The plastic motor pods of a drone are open underneath and closed by a removable metal cover. The thin plastic floor cannot hold its screws, so a part inside the pod must.

- Datum: the inside of the pod's floor at 49 mm radius, and the opening's centre. From there the floor falls 5° toward the opening.
- The opening is 91.6 mm across; around it the floor is usable to 97 mm.
- Ribs on both sides of the pod, over 110° each, overhang the floor 3.15 mm up and reach in to 45.5 mm radius.
- A key in the pod, 3 mm wide, reaches in to 46.5 mm radius, 90° anticlockwise from the first screw, seen from above.
- The cover, 91 mm across, comes from below and must stop level with the floor. Its three 3.4 mm holes lie on a 41 mm radius at 120°.
- A circuit board on the cover, 72 mm across, passes through. Air slots reach out to 41.5 mm radius between the screws.
- Cover and board weigh about 0.1 kg. Vibration, damp. 360 a year.

With 0.1 kg to hold, the threads and not strength set the thickness: 3 mm of aluminium gives an M3 screw six turns. It also fits under the ribs with 0.15 mm for glue. Underneath, glue fills the floor's slope: 0.09 mm at the ring's outside and 0.28 mm at the opening.

The ring is laser cut, then drilled and tapped in a jig so that the three threads match the cover. Its outside is 96 mm, so it overlaps the floor all round. The 86 mm bore stands 2.5 mm inside the cover's edge, which makes the stop.

Three lugs, 7 mm wide, carry the threads inward to 41 mm radius. They end at 37.5 mm, 1.5 mm clear of the passing board, and between them the bore leaves the air slots open.

A notch 3.3 mm wide takes the pod's key, so with the right face up the threads are in place before the glue cures. A ring turned over takes the key too, but its threads are then 60° off. Without a mark only the lug nearest the notch would tell the faces apart: seen from above, it must lie 30° anticlockwise of the notch. That is easily missed, so the laser also engraves a dot in the upper face, 3 mm across and 0.1 mm deep, in the same setting as it cuts the outline. The dot lies outside the first screw, clear of the ribs, so it still shows when the ring is in the pod.

CAD program (CadQuery, mm):

```python
"""Cover ring. Takes the cover's screws"""

import math
import cadquery as cq

POD_KEY_W, POD_KEY_R, POD_KEY_PLAY = 3, 46.5, 0.3  # the pod's key, which clocks the ring
COVER_SCREW_R = 41
COVER_RING_D, COVER_RING_BORE, COVER_RING_T, COVER_LUG_W = 96, 86, 3, 7
MARK_D, MARK_R, MARK_DEPTH = 3, 45.5, 0.1  # the dot that shows the upper face


def polar(radius, angles):
    return [(radius * math.cos(math.radians(a)), radius * math.sin(math.radians(a))) for a in angles]


def spaced(count, start=0):
    return [start + 360 / count * k for k in range(count)]


COVER_SCREWS = polar(COVER_SCREW_R, spaced(3))


def key_notch():
    """Takes the pod's key."""
    return (
        cq.Workplane("XY")
        .center(0, POD_KEY_R - POD_KEY_PLAY + POD_KEY_W / 2)
        .rect(POD_KEY_W + POD_KEY_PLAY, POD_KEY_W)
        .extrude(COVER_RING_T)
    )


lugs = (
    cq.Workplane("XY")
    .polarArray(COVER_SCREW_R + 1.5, 0, 360, len(COVER_SCREWS))
    .slot2D(COVER_LUG_W + 3, COVER_LUG_W)
    .extrude(COVER_RING_T)
)

ring = (
    cq.Workplane("XY")
    .circle(COVER_RING_D / 2)
    .circle(COVER_RING_BORE / 2)
    .extrude(COVER_RING_T)
    .union(lugs)
    .cut(key_notch())
)
ring = ring.faces(">Z").workplane(origin=(0, 0, 0)).pushPoints(COVER_SCREWS).hole(3)

# engraved by the laser, outside the first screw
mark = cq.Workplane("XY", origin=(MARK_R, 0, COVER_RING_T)).circle(MARK_D / 2).extrude(-MARK_DEPTH)

result = ring.cut(mark)
```
